This sheet closes the front of a cleanroom washing machine, with no visible screws or seams. Positions are in mm from the cabinet's centre line and the floor. Side walls, 10 thick, stand at x ±985; the skirt ends at 90 and a lift-off top section starts at 2,210, with a band that hangs in front of this sheet down to 2,173 and hides the joint. The loading opening is 690 × 1,200 about (−228, 1,488), a service opening 1,086 × 502 about (−228, 456) and a control recess 336 × 518 about (740, 1,554); 10 mm strips on edge line the first and last. Gauges with 114 bodies sit at (640, 1,906) and (840, 1,906). Hanging blocks, 60 wide and 15 high, meet the back at x −860 and 430 (heights 197.5, 770.5, 2,144.5) and x 740 (197.5, 965.5, 2,144.5). It hangs on a steel frame through 20 K swings; thirty a year.

With no screws allowed on show, everything has to join the back of the sheet. I choose white flame-retardant polypropylene, 10 mm thick, because strips and blocks of the same plastic can be welded to it. Thirty a year suit a laser-cut outline and a router, with no tool to pay for.

The router sinks 4 mm grooves for the hanging blocks, the lining strips and the side walls. They locate each piece for welding and leave 6 mm of clean face. Each is 0.2 mm wider than its strip, and its 4 mm corner radii lie beyond the strip's ends, so square ends fit. At the edges the grooves become rebates, and the front hides the side walls' edges.

The sheet stops at 2,202. Above its lowest blocks, which carry it, it outgrows the steel by about 0.000133 × 2,012 × 20 = 5.4 mm, and 8 mm are free. Gauge holes are 115 mm.

The part in FreeCAD (millimetres):

```python
"""Front wall, laid flat: x runs from the cabinet's centre line, y is the height over the floor, and the grooved back lies at z = 0."""

import FreeCAD as App
import Part
from FreeCAD import Vector

BOTH = (-1, 1)
WIDTH = 1980
SKIRT_Z, SPLIT_Z = 90, 2210  # the top section lifts off at the split, behind the band
SKIN = 10
IN_X = WIDTH / 2 - SKIN
AXIS_X = -228  # middle of the loading opening, and the rotor's axis
TUBE = (50, 50, 4)
BAR = TUBE[0]
POST_X, DIVIDE_X = IN_X - BAR / 2, 525  # the middle posts divide chamber from services
BASE_Z, DECK_Z, BAY_Z = 190, 755, 950  # tops of the base, the chamber's deck and the electrical bay's rails
LONG_X = (DIVIDE_X - POST_X) / 2
SHORT_X = (DIVIDE_X + POST_X) / 2
CLEAT = (60, 40, 15)
GROWTH = 8  # room for the polypropylene skin, which gains 5.4 on the frame's height in 20 K
WALL_TOP = SPLIT_Z - GROWTH
LONG_CLEATS = (-645, 645)  # along their rails
OPEN_W, OPEN_H, OPEN_Z = 690, 1200, 1488  # the loading opening, and the height of its middle
COVER_Z = 205  # sill of the lower covers
COVER = (1086, 502)
LET_IN, GROOVE_PLAY, GROOVE_R = 4, 0.2, 4  # what is welded on edge to a wall stands in a routed groove
GAUGE_XS = (640, 840)
GAUGE_Z = 1906
GAUGE_BODY = 114
RECESS_X, RECESS_Z, RECESS_W, RECESS_H = 740, 1554, 336, 518


def slab(u, v, width, height, thickness):
    """A plate on the XY plane, with its middle at u, v."""
    return Part.makeBox(width, height, thickness, Vector(u - width / 2, v - height / 2, 0))


def groove(u, v, length, t=SKIN, upright=False):
    """The groove for a strip; its round corners lie beyond the strip's ends."""
    size = length + 2 * GROOVE_R, t + GROOVE_PLAY
    width, height = size[::-1] if upright else size
    s = slab(u, v, width, height, LET_IN)
    corners = [e for e in s.Edges if e.BoundBox.ZLength > LET_IN / 2]
    return s.makeFillet(GROOVE_R, corners)


def cleats():
    """A wall stands on its lowest cleats; the others float on pins, clear of their rails."""
    out = []
    for spots, middle in (([LONG_X + a for a in LONG_CLEATS], DECK_Z), ([SHORT_X], BAY_Z)):
        for z, way in ((BASE_Z, 1), (middle + GROWTH, 1), (WALL_TOP - BAR, -1)):
            out += [groove(a, z + way * CLEAT[2] / 2, CLEAT[0], CLEAT[2]) for a in spots]
    return out


def lining(u, v, width, height):
    uprights = [groove(u + s * (width + SKIN) / 2, v, height + 2 * SKIN, upright=True) for s in BOTH]
    return uprights + [groove(u, v + s * (height + SKIN) / 2, width) for s in BOTH]


def ends():
    """The side walls' grooves, open at the edges of the wall."""
    length = WALL_TOP - SKIRT_Z + 2 * GROOVE_R
    return [slab(s * (IN_X + SKIN / 2), (SKIRT_Z + WALL_TOP) / 2, SKIN + GROOVE_PLAY, length, LET_IN) for s in BOTH]


def make_front_wall():
    panel = slab(0, (SKIRT_Z + WALL_TOP) / 2, WIDTH, WALL_TOP - SKIRT_Z, SKIN)
    openings = [
        slab(AXIS_X, OPEN_Z, OPEN_W, OPEN_H, SKIN),
        slab(AXIS_X, COVER_Z + COVER[1] / 2, *COVER, SKIN),
        slab(RECESS_X, RECESS_Z, RECESS_W, RECESS_H, SKIN),
    ]
    openings += [Part.makeCylinder((GAUGE_BODY + 1) / 2, SKIN, Vector(x, GAUGE_Z, 0)) for x in GAUGE_XS]
    grooves = cleats() + ends() + lining(AXIS_X, OPEN_Z, OPEN_W, OPEN_H) + lining(RECESS_X, RECESS_Z, RECESS_W, RECESS_H)
    for tool in openings + grooves:
        panel = panel.cut(tool)
    return panel.removeSplitter()


result = make_front_wall()
Part.show(result)
```
